Job: carry one sill support along a dolly's beam and hold it out past the beam's end.

Measure from the inner end, where the two carriages meet when closed. The support's axis is then at 380 mm. An M12 clamp screw passes down at 60 mm into a plate under the beam's lips.

The beam is 125 mm wide, with 8 mm outside corners and two flat rails on top, a 71 mm slot between them. Its underside, 62 mm below the rails, rests on end plates that the carriage passes over.

The support stands on a spigot with a 16 mm stub, welded from below. Its foot is 55 mm across and needs a flat seat.

At full width the beam ends at 250 mm, so 9.81 kN hangs 130 mm beyond it. Unloaded, the carriage must slide by hand. Indoor use with dust and wash water; 2,000 a year, without press tools.

Past the beam's end this is a cantilever with 9.81 kN x 130 mm = 1.28 kN m at its root. A flat 8 mm plate would reach about 830 MPa there. Folding down a skirt on each side gives 9.9 cm³ and 129 MPa, and the skirts also guide the carriage.

So it is an inverted channel of 8 mm S355MC, laser cut and folded at 8 mm inside radius, then zinc plated after welding. It is 435 mm long, which leaves 55 mm beyond the support's axis. The inside width is 128 mm, or 1.5 mm of play a side. At 50 mm overall height, the skirts pass 20 mm above the end plates.

The skirts' ends are cut on a slant that starts below the bend. A 13.5 mm hole clears the clamp screw, and a 16.4 mm hole takes the stub. The top stays flat, so the support's foot seats squarely.

The part in FreeCAD (millimetres):

```python
"""Carriage."""

import FreeCAD as App
import Part
from FreeCAD import Vector

BEAM_W = 125
CARRIAGE_L, CARRIAGE_H, CARRIAGE_T, CARRIAGE_R, SKIRT_PLAY, SLANT = 435, 50, 8, 8, 1.5, 45
CARRIAGE_W = BEAM_W + 2 * (SKIRT_PLAY + CARRIAGE_T)
EYE_X, POST_X = 60, 380
EYE_HOLE = 13.5
STUB_HOLE = 16.4


def rounded_box(length, width, height, z, r):
    """A box along x standing on z, its two long top edges rounded."""
    box = Part.makeBox(length, width, height, Vector(0, -width / 2, z))
    edges = [
        e for e in box.Edges
        if all(abs(v.Z - (z + height)) < 1e-6 for v in e.Vertexes)
        and abs(e.Vertexes[0].Y - e.Vertexes[1].Y) < 1e-6
    ]
    return box.makeFillet(r, edges)


def channel(length, width, height, t, r):
    """A folded channel along x: the back's outside lies on z = 0, the legs hang down."""
    outside = rounded_box(length, width, height, -height, r + t)
    inside = rounded_box(length, width - 2 * t, height - t, -height, r)
    return outside.cut(inside)


def skirt_outline(y):
    """The carriage from the side."""
    bend = CARRIAGE_R + CARRIAGE_T  # the slants start below the bend
    points = [(0, 0), (0, -bend), (SLANT, -CARRIAGE_H), (CARRIAGE_L - SLANT, -CARRIAGE_H),
              (CARRIAGE_L, -bend), (CARRIAGE_L, 0), (0, 0)]
    return Part.Face(Part.makePolygon([Vector(x, y, z) for x, z in points]))


def hole(x, diameter):
    """A cutter through the back."""
    return Part.makeCylinder(diameter / 2, 3 * CARRIAGE_T, Vector(x, 0, -2 * CARRIAGE_T))


skirt = skirt_outline(-CARRIAGE_W).extrude(Vector(0, 2 * CARRIAGE_W, 0))
carriage = channel(CARRIAGE_L, CARRIAGE_W, CARRIAGE_H, CARRIAGE_T, CARRIAGE_R).common(skirt)
carriage = carriage.cut(hole(EYE_X, EYE_HOLE))
carriage = carriage.cut(hole(POST_X, STUB_HOLE))  # for the spigot

result = carriage.removeSplitter()
Part.show(result)
```
